A robot joint's steel output hub ends in a 35 mm face with a central pocket, 18 mm across and 8 mm deep, and eight M4 threads on a 26 mm circle. Design the piece that closes this pocket and gives the customer's link a flat face to bolt against, through the same eight holes; it turns with the hub, passes 35 N m in a knock, and must clear a fixed collar that ends 2.5 mm behind the hub's face. It should be replaceable from the front if a link scars it, and 300 a year are needed for dry rooms.

The link's screws pass through this piece into the steel hub, so it needs no threads and is only squeezed. With 3.7 kN in each screw, friction carries 8 x 3700 x 0.15 x 0.013 = 58 N m, well above the knock. A plain disc of 6061-T6, 2 mm thick, is enough.

It is 35 mm across, flush with the hub and clear of the collar. A pilot of 17.96 mm enters the pocket by 1.5 mm and centres it, with a 0.3 mm chamfer to find the way in. The eight holes are 4.2 mm and keep 2.4 mm of metal to the rim.

I turn and part it from bar, face it, and drill it in a jig. Black anodising hardens the face that the links rub on.

The part in build123d (millimetres):

```python
"""Output flange."""

import math
from build123d import *

METRIC = {2.5: (0.45, 2.05, 2.7, 4.5, 2.5, 2), 3: (0.5, 2.5, 3.4, 5.5, 3, 2.5), 4: (0.7, 3.3, 4.2, 7, 4, 3)}
EDGE = 0.3
SLIP = 0.04  # play of the pilot in the hub's pocket, taken off the pilot's diameter
HUB_POCKET_D = 18
FLANGE_D, FLANGE_T, FLANGE_PCD, FLANGE_HOLES, FLANGE_TURN = 35, 2, 26, 8, 22.5
FLANGE_THREAD = 4
FLANGE_PILOT_L = 1.5


def polar(radius, angles):
    return [(radius * math.cos(math.radians(a)), radius * math.sin(math.radians(a))) for a in angles]


def spaced(count, start=0):
    return [start + k * 360 / count for k in range(count)]


def chamfered(points):
    """Corners (diameter, z) of a turned contour as (radius, z); a third number chamfers that corner."""
    corners, out = [(p[0] / 2, p[1]) for p in points], []
    for k, (r, z) in enumerate(corners):
        if len(points[k]) == 2:
            out.append((r, z))
            continue
        for r1, z1 in (corners[k - 1], corners[(k + 1) % len(corners)]):
            share = points[k][2] / math.hypot(r1 - r, z1 - z)
            out.append((r + (r1 - r) * share, z + (z1 - z) * share))
    return [p for k, p in enumerate(out) if math.dist(p, out[k - 1]) > 1e-6]


def half_section(points):
    with BuildSketch(Plane.XZ) as sketch:
        with BuildLine():
            Polyline(*chamfered(points), close=True)
        make_face()
    return sketch.sketch


FLANGE_BOLTS = polar(FLANGE_PCD / 2, spaced(FLANGE_HOLES, FLANGE_TURN))

with BuildPart() as flange:
    pilot = [(HUB_POCKET_D - SLIP, 0), (HUB_POCKET_D - SLIP, -FLANGE_PILOT_L, EDGE), (0, -FLANGE_PILOT_L)]
    revolve(half_section([(0, FLANGE_T), (FLANGE_D, FLANGE_T), (FLANGE_D, 0), *pilot]), Axis.Z)
    with Locations(*FLANGE_BOLTS):
        Hole(METRIC[FLANGE_THREAD][2] / 2)

result = flange.part
```
